The tilting camera head of a small quadcopter is split in the upright plane through its tilt axis, and this is the front half, needed 200,000 times a year. From the axis and the head's centre line it must hold a camera 8 × 8 × 4.5 mm, centred 2.7 mm below the axis, whose 6 mm barrel ends 19.5 mm forward, and a servo 13.8 mm wide, 6.2 mm high and reaching from 10.3 mm in front to 3.2 mm behind, which turns the head with up to 12 mN·m; 5 mm trunnions enter from both sides to 7.1 mm from the centre, and a separate decorated plate covers the front. The head swings from level to straight down between supports 12.2 mm and, above and behind them, walls 11.9 mm to either side, with the ground 25 mm below the axis.

Splitting at the axis lets each half carry half of both bearings and lets camera and servo go in from behind. The half is moulded in black ABS with 1.1 mm walls.

The outline tapers forward to 22 mm wide. Its lowest front edge is 11 mm below the axis, so it swings on 22.4 mm and clears the ground by 2.6 mm.

The front wall starts 2.2 mm thick. A recess 1.1 mm deep takes the plate, and the camera rests on what remains, with its barrel through a 6.2 mm hole.

Ledges 0.1 mm above and below the servo run from 4 mm in front of the axis. Over the 6.3 mm they share with it, 12 mN·m becomes about 2 N, which they carry easily. A rib on each side stops the servo from moving forward.

The half bearings are bored 5.15 mm. Two 3.2 mm bosses take the screws from the rear half.

The part in CadQuery (millimetres):

```python
"""Camera front."""

import math
import cadquery as cq

WALL = 1.1
DRAFT = 1.0
RIB_DRAFT = 0.6
GAP, PLAY = 0.1, 0.15
SCREW_LENGTH = 5
PILOT_D = 1.1
BOSS_D = 3.2
PILOT_DEPTH = SCREW_LENGTH - WALL + 0.7
FACE_Y = -19.5
HEAD_FACE = [(0, -11), (7.8, -10.5), (8.6, -0.7), (11.0, 8.3), (9.5, 10.8), (0, 9.3)]
HEAD_MIDDLE = [(0, -11.7), (8.3, -11.6), (9.1, -0.7), (11.6, 9.6), (9.7, 12.5), (0, 12.5)]
LENS_Z = -2.7
FLANK_FLAT = (7, -3, 0.15)
HEAD_BOSS_D, HEAD_BOSS_X, TRUNNION_D, JOURNAL_PLAY = 10, 11.9, 5, 0.15
HEAD_SCREW = (4.7, 5.9)
SERVO_HALF, SERVO_Y, SERVO_T = 6.9, (-10.3, 3.2), 6.2  # 1.7 g servo
CAMERA_W = 8
CAMERA_BARREL = 6


def lean(height, angle=DRAFT):
    return abs(height) * math.tan(math.radians(angle))


def whole(half):
    """A half outline and its mirror image across x = 0."""
    return [*half, *((-x, z) for x, z in reversed(half) if x)]


def both(points):
    return [(s * x, y) for x, y in points for s in (1, -1)]


def rect(x0, x1, y0, y1):
    return [(x0, y0), (x1, y0), (x1, y1), (x0, y1)]


def inset(points, d):
    """The counterclockwise outline moved inward by d."""
    at = [cq.Vector(*p) for p in points]
    out = []
    for a, b, c in zip(at[-1:] + at, at, at[1:] + at[:1]):
        u, v = (b - a).normalized(), (c - b).normalized()
        moved = b + cq.Vector(-u.y - v.y, u.x + v.x) * (d / (1 + u.dot(v)))
        out.append((moved.x, moved.y))
    return out


def prism(points, start, end, draft=DRAFT):
    """The (x, z) outline at y = -start, drawn to y = -end and narrowing by the draft on the way."""
    return (
        cq.Workplane("XZ", origin=(0, -start, 0))
        .polyline(points)
        .close()
        .workplane(offset=end - start)
        .polyline(inset(points, lean(end - start, draft)))
        .close()
        .loft(ruled=True)
    )


def pin(d, at, depth, draft):
    """A round of diameter d at y = 0, drawn to y = -depth and narrowing by the draft on the way."""
    x, z = at
    return cq.Workplane(
        obj=cq.Solid.makeCone(d / 2, d / 2 - lean(depth, draft), depth, cq.Vector(x, 0, z), cq.Vector(0, -1, 0))
    )


def head_outline(half, y, wall=0):
    """Straight flanks, and a top and bottom that bow."""
    at = inset(whole(half), wall)
    plan = (
        cq.Workplane("XZ", origin=(0, y, 0))
        .moveTo(*at[9])
        .threePointArc(at[0], at[1])
        .lineTo(*at[2])
        .lineTo(*at[3])
        .lineTo(*at[4])
    )
    if abs(at[4][1] - at[5][1]) > 0.05:
        plan = plan.threePointArc(at[5], at[6])
    else:
        plan = plan.lineTo(*at[6])
    return plan.lineTo(*at[7]).lineTo(*at[8]).close()


def head_skin(wall=0):
    """One half of the head, from the tilt axis to its end; with a wall, the room inside it."""
    y = FACE_Y + 2 * wall
    t = y / FACE_Y
    end = [(a + (c - a) * t, b + (d - b) * t) for (a, b), (c, d) in zip(HEAD_MIDDLE, HEAD_FACE)]
    wires = [head_outline(HEAD_MIDDLE, 0, wall).val(), head_outline(end, y, wall).val()]
    return cq.Workplane(obj=cq.Solid.makeLoft(wires, True))


def head_bosses():
    """The halves of the two bearing bosses that belong to one half of the head."""
    return (
        cq.Workplane("YZ", origin=(SERVO_HALF + 1.5, 0, 0))
        .circle(HEAD_BOSS_D / 2)
        .extrude(HEAD_BOSS_X + 1 - (SERVO_HALF + 1.5))
        .intersect(prism(rect(-HEAD_BOSS_X, HEAD_BOSS_X, -9, 9), 0, 6))
        .mirror("YZ", union=True)
    )


def head_bore():
    return (
        cq.Workplane("YZ", origin=(SERVO_HALF, 0, 0))
        .circle((TRUNNION_D + JOURNAL_PLAY) / 2)
        .extrude(HEAD_BOSS_X + 1 - SERVO_HALF)
    )


def face_plan(grow=0, rise=0):
    """The face plate's half outline: inside the rim at the sides and below, flush above."""
    foot, heel, *lower, corner, _ = inset(whole(HEAD_FACE), WALL + GAP - grow)[:6]
    return [
        (0, foot[1]),
        heel,
        *lower,
        (corner[0] - 0.6 - 0.7 * rise, HEAD_FACE[4][1] - 0.3 + rise),
        (0, HEAD_FACE[5][1] + 2 * rise),
    ]


def flank_flat():
    """The shallow flat at the front of the head's left flank."""
    (length, top, depth), (x0, z0), (x1, z1) = FLANK_FLAT, *HEAD_FACE[1:3]

    def side(z):
        return x0 + (x1 - x0) * (z - z0) / (z1 - z0) - depth

    points = [(side(z0 - 2), z0 - 2), (12, z0 - 2), (12, top), (side(top), top)]
    return prism(points, -FACE_Y, -FACE_Y - length)


def make_camera_front():
    wall_y, side = FACE_Y + 2 * WALL, CAMERA_W / 2 + 0.35

    room = head_skin(WALL)
    for at in both([HEAD_SCREW]):
        room = room.cut(pin(BOSS_D, at, -FACE_Y, -RIB_DRAFT))
    # ledges above and below the servo, and the stop ahead of it
    ledges = [
        (SERVO_T / 2 + 0.1, SERVO_T / 2 + 1.5, 4),
        (-SERVO_T / 2 - 1, -SERVO_T / 2 - 0.1, 4),
        (-0.45, 0.45, -SERVO_Y[0] + PLAY / 2),
    ]
    for z0, z1, start in ledges:
        ledge = prism(rect(side, 12, z0, z1), start, -FACE_Y, -RIB_DRAFT)
        room = room.cut(ledge).cut(ledge.mirror("YZ"))

    half = head_skin().union(head_bosses()).cut(room)
    for tool in (head_bore(), flank_flat()):
        half = half.cut(tool).cut(tool.mirror("YZ"))
    half = half.cut(head_outline(face_plan(GAP, 2), FACE_Y).extrude(-WALL))

    barrel = (
        cq.Workplane("XZ", origin=(0, wall_y + 0.5, 0))
        .center(0, LENS_Z)
        .circle((CAMERA_BARREL + 0.2) / 2)
        .extrude(wall_y + 0.5 - FACE_Y)
    )
    half = half.cut(barrel)

    # The cored hole that a screw forms its thread in, with a lead-in.
    for at in both([HEAD_SCREW]):
        half = half.cut(pin(PILOT_D + 0.05, at, PILOT_DEPTH, RIB_DRAFT))
        half = half.cut(pin(PILOT_D + 0.5, at, 0.3, 45))
    return half


result = make_camera_front()
```
